We need the line and neutral pin for an IEC 60320 C20 plug: 6 x 2 mm, standing 15 mm out of the recess's floor, with a lead-in at its tip. It carries 16 A at 250 V and may run at 70 °C.

Measure from the floor's front face. Rigid plastic will be moulded round the pin there; it is 1.5 mm thick, with a local boss, 8.4 x 5.6 mm, that reaches 3.8 mm back. The pin must not shift in it when a socket pushes or pulls with 20 N. Behind the boss the pin takes a 1.5 mm² stranded core, whose bare strands are 1.6 mm across and arrive in line with the pin. The joint is made by hand at a bench, with the pin already in its plastic, and must end within 12 mm of the floor. The nearest other pin is 10.3 mm away, centre to centre. Two go into each cord, so 200,000 a year.

Brass C260 conducts well and forms cold. The blade's section is nearly 12 mm², so 16 A is only about 1.4 A/mm²; where the shoulders end, 6.4 mm² is left, and it is still only 2.5 A/mm². The pin is cold formed from wire, flattened and nickel plated; this gives a seamless barrel in one piece with the blade, with no joint in the current path.

Over its last 1.2 mm the tip narrows from 6 to 4.8 mm and thins from 2 to 0.8 mm, to find the socket.

The plastic locks the pin both ways. From 0.8 to 2 mm behind the floor's face its width shrinks to 3.4 mm, and these sloping shoulders take a push. There the flats end in a round shank of 3.4 mm, which stands 0.7 mm proud of each flat and takes a pull. It bears on about 2.7 mm², so 20 N makes 7.4 MPa.

The barrel is 4 mm long and ends 9.5 mm behind the floor. It is formed round, 3.4 mm across, with a bore of 1.9 mm, 4 mm deep. The 1.6 mm strands enter it with 0.3 mm to spare; a bore already at its crimped size, 1.25 mm, would be 0.35 mm too small for them. Crimped to a hexagon of 2.9 mm, it presses the strands to a bore of 1.25 mm, 82% of their section.

CAD program (FreeCAD, mm):

```python
"""Blade, drawn with its barrel round and open, before it is crimped. The floor's front face is at y = 20, and the tip points to -y."""

import FreeCAD as App
import Part
from FreeCAD import Vector

RECESS_L = 20
BLADE_W = 6
BLADE_T = 2
BLADE_L = 15
CRIMP_L = 4
BARREL_Y = 25.5
BARREL_D = 3.4
BARREL_BORE = 1.9  # the bare strands are 1.6 across
TIP_L, TIP_CHAMFER, SHOULDER_Y, FLAT_END = 1.2, 0.6, 20.8, 22


def blade_profile(length):
    """Radius and y along a blade, from its tip to its barrel."""
    tip, edge = RECESS_L - length, BLADE_W / 2
    return [(0, tip), (edge - TIP_CHAMFER, tip), (edge, tip + TIP_L), (edge, SHOULDER_Y), (BARREL_D / 2, FLAT_END), (BARREL_D / 2, BARREL_Y)]


def blade_front(length):
    """The plastic round it locks it both ways: behind the shoulder, and before the round shank."""
    tip = RECESS_L - length
    points = [Vector(0, y, r) for r, y in blade_profile(length) + [(0, BARREL_Y)]]
    profile = Part.Face(Part.makePolygon(points + points[:1]))
    blade = profile.revolve(Vector(0, 0, 0), Vector(0, 1, 0), 360)
    side = [(tip, BLADE_T / 2 - TIP_CHAMFER), (tip + TIP_L, BLADE_T / 2), (FLAT_END, BLADE_T / 2), (FLAT_END, BLADE_W), (tip, BLADE_W)]
    for sign in (1, -1):  # the two flats, with their lead-in
        points = [Vector(-BLADE_W, y, sign * z) for y, z in side]
        flat = Part.Face(Part.makePolygon(points + points[:1]))
        blade = blade.cut(flat.extrude(Vector(2 * BLADE_W, 0, 0)))
    return blade


length = BLADE_L

# the seamless barrel, open for the strands
start, along = Vector(0, BARREL_Y, 0), Vector(0, 1, 0)
barrel = Part.makeCylinder(BARREL_D / 2, CRIMP_L, start, along).cut(
    Part.makeCylinder(BARREL_BORE / 2, CRIMP_L, start, along)
)

result = blade_front(length).fuse(barrel)
Part.show(result)
```
